A connection box on a robot's base has two upright lids of 2 mm steel, flat inside, with three edges of each turned down over the box's walls. Each needs a seal against dust and splashed water, and it must survive repeated opening by site crews.

Measured from the middle of a lid, the opening is 120 mm wide and 139 mm high with 3 mm corner radii. A flat steel land at least 8 mm wide surrounds it. Four M5 screws at ±54 and ±63 mm pull the lid down onto solid spacers, which stop it 3.5 mm above the land. The screws pass inside the opening and are sealed separately.

Yearly need: 1,600.

The lid stops 3.5 mm above its land, so the seal must fill that gap with little force; a hard strip could bow a 2 mm lid between its four screws. I use closed-cell chloroprene sponge, 5 mm thick. It is squeezed by 1.5 mm, or 30%, and its closed cells do not soak up water.

The gasket is one closed frame, die-cut from sheet, with no corner joints to leak. It must not be laser-cut: burning chloroprene gives off hydrogen chloride, which is poisonous and corrodes the machine. Its inside follows the 120 × 139 mm opening. The strip is 6.5 mm wide, which leaves 1.5 mm of the 8 mm land free for placing errors. The outside is therefore 133 × 152 mm. Its corners have a 9.5 mm radius, 3 + 6.5, so that the strip keeps its width round the bend.

The screws pass inside the frame, so it needs no holes.

The sheet has a self-adhesive back, and the gasket is stuck to the clean land, flush with the opening. A loose gasket would have nothing to hold it when the lid is off, and on the upright box it would slip or get lost.

CAD program (OpenSCAD, mm):

```openscad
// Lid gasket.

$fn = 96;

BOX_HALF = 137;
BOX_LOW = 240;
BOX_HIGH = 395;
LID_MIDDLES = [-69, 69];

GASKET = 5;  // closed-cell CR sponge; its self-adhesive back, at z = 0, sticks to the land
FRAME_WIDTH = 8;
BOX_HALF_HIGH = (BOX_HIGH - BOX_LOW) / 2;
LID_HALF = BOX_HALF - LID_MIDDLES[1];
LID_OPENING = [2 * (LID_HALF - FRAME_WIDTH), 2 * (BOX_HALF_HIGH - FRAME_WIDTH)];
OPENING_RADIUS = 3;
GASKET_SIDE = FRAME_WIDTH - 1.5;  // from the opening to the gasket's outer edge

// A centred rectangle with corners of radius r, grown outwards all round.
module oblong(size, r, grow = 0) {
    offset(r = r + grow)
        square([size[0] - 2 * r, size[1] - 2 * r], center = true);
}

module gasket() {
    linear_extrude(height = GASKET)
        difference() {
            oblong(LID_OPENING, OPENING_RADIUS, GASKET_SIDE);
            oblong(LID_OPENING, OPENING_RADIUS);
        }
}

gasket();
```
